- Lower end of a hand-held 20 to 200 µL air-displacement pipette. It carries the disposable tip and houses piston and seal. Volume must hold within ±2 µL.
- Heights run from the end that enters the tip.
- Tip: bore 5.2 mm at the rim, narrowing 0.07 mm per mm, seated 7 mm deep. Standard cone: 4.75 mm at its end, widening alike for 10 mm.
- Piston: 4 mm, its end travelling from 79.7 down to 58.7. Its 4 × 1.5 mm O-ring lies under a 10.4 mm guide, which stands at 91.5 under 15 N.
- Stop seat: 13.1 mm across, skirt 10.4 mm, lands at 110.2 with up to 30 N.
- Handle: end face at 109, bore 13.6 mm. A nut, bore 14.4 mm, clamps from below at 107; its thread passes 15.9 mm.
- Ejector ring: bore 6.0 mm, comes off downward from 15.2.
- Removed by hand, wiped with 70% ethanol, autoclaved at 121 °C.
- 50,000 a year.

The tip needs an exact, seamless cone, and the piston needs a tight seal above it. I injection mould the cone and the seal's housing in one PVDF piece, which stands ethanol and 121 °C. The mould parts at the flange, so no seam crosses the cone.

- **Cone:** 7 mm up it measures 5.24 mm, a 0.04 mm press in the tip. Above it the body is still only 5.7 mm at 15.2 mm, so the ejector ring slides off.
- **Gland:** 6.65 mm across leaves 1.325 mm for the 1.5 mm cord, a 12% squeeze. It is 1.6 mm high and the guide shuts it. A ring free to shuttle just 0.1 mm would shift 22 mm² × 0.1 = 2.2 µL.
- **Bore:** 4.4 mm at the chamber's foot, 2 mm below the piston's lowest point, then tapering to 2.2 mm at the mouth. The long core runs right through, so the cavity can support its tip.
- **Top:** a 15.6 mm flange, 2 mm thick, is clamped by the nut. A 1.2 mm rim above it centres in the handle and stops the seat.

The model, in CadQuery:

```python
"""Tip holder."""

from math import radians, tan
import cadquery as cq

DRAFT = 0.55
LEAN = tan(radians(DRAFT))
PISTON_L = 59
PITCH = 0.8
TURNS = 20
STROKE = TURNS * PITCH
BLOW_OUT = 5
TIP_L = 51
CONE_D, CONE_L, CONE_TAPER, CONE_SEAT = 4.75, 10, 0.07, 7
SPIGOT_L = 10.5
SPRING_BORE = 13.6
CUP_Z, CUP_D, CUP_BORE, FLANGE_D, FLANGE_T, PILOT_L = 88, 14.2, 10.9, 15.6, 2, 1.2
CUP_FLOOR, GLAND_D, GLAND_H, MOUTH_D = 91.5, 6.65, 1.6, 2.2
SEAT_T = 1.2
HEAD_H = 7.8
HEAD_ROOF = 1.5
HOLDER_Z = TIP_L - CONE_SEAT
HANDLE_Z = 163.5
SPIGOT_Z = HANDLE_Z - SPIGOT_L
SEAT_Z = SPIGOT_Z + PILOT_L + BLOW_OUT
HEAD_Z = SEAT_Z + SEAT_T + STROKE
ROD_Z = HEAD_Z + HEAD_H
PISTON_Z = ROD_Z - HEAD_ROOF - PISTON_L
HOLDER_L = SPIGOT_Z - HOLDER_Z


def outline(*corners):
    """A sketch through corners (u, v), or (u, v, radius) where it is rounded."""
    points = [c[:2] for c in corners]
    sketch = cq.Sketch().polygon(points + points[:1])
    for u, v, radius in (c for c in corners if len(c) > 2):
        sketch = sketch.reset().vertices(cq.selectors.NearestToPointSelector((u, v, 0))).fillet(radius)
    return sketch.reset()


flange, top, gland = HOLDER_L - FLANGE_T, HOLDER_L + PILOT_L, CUP_FLOOR - GLAND_H
chamber = PISTON_Z - STROKE - BLOW_OUT - 2 - HOLDER_Z
profile = outline(
    (MOUTH_D / 2, 0), (CONE_D / 2, 0, 0.2), ((CONE_D + CONE_TAPER * CONE_L) / 2, CONE_L),  # tip cone 200
    (2.9, 17), (3.75, CUP_Z - 0.6, 2.5), (CUP_D / 2 - 0.4, CUP_Z + 0.4, 1.2), (CUP_D / 2, flange),
    (FLANGE_D / 2, flange), (FLANGE_D / 2, HOLDER_L), (SPRING_BORE / 2 - 0.1, HOLDER_L), (SPRING_BORE / 2 - 0.2, top),
    (CUP_BORE / 2 + 0.1, top), (CUP_BORE / 2 - 0.1, CUP_FLOOR), (GLAND_D / 2, CUP_FLOOR), (GLAND_D / 2, gland),  # cup and gland
    (2.2 + LEAN * (gland - chamber), gland), (2.2, chamber), (1.2, 8))  # piston chamber and air passage
holder = cq.Workplane("XZ").placeSketch(profile).revolve(360, (0, 0, 0), (0, 1, 0))

result = holder
```
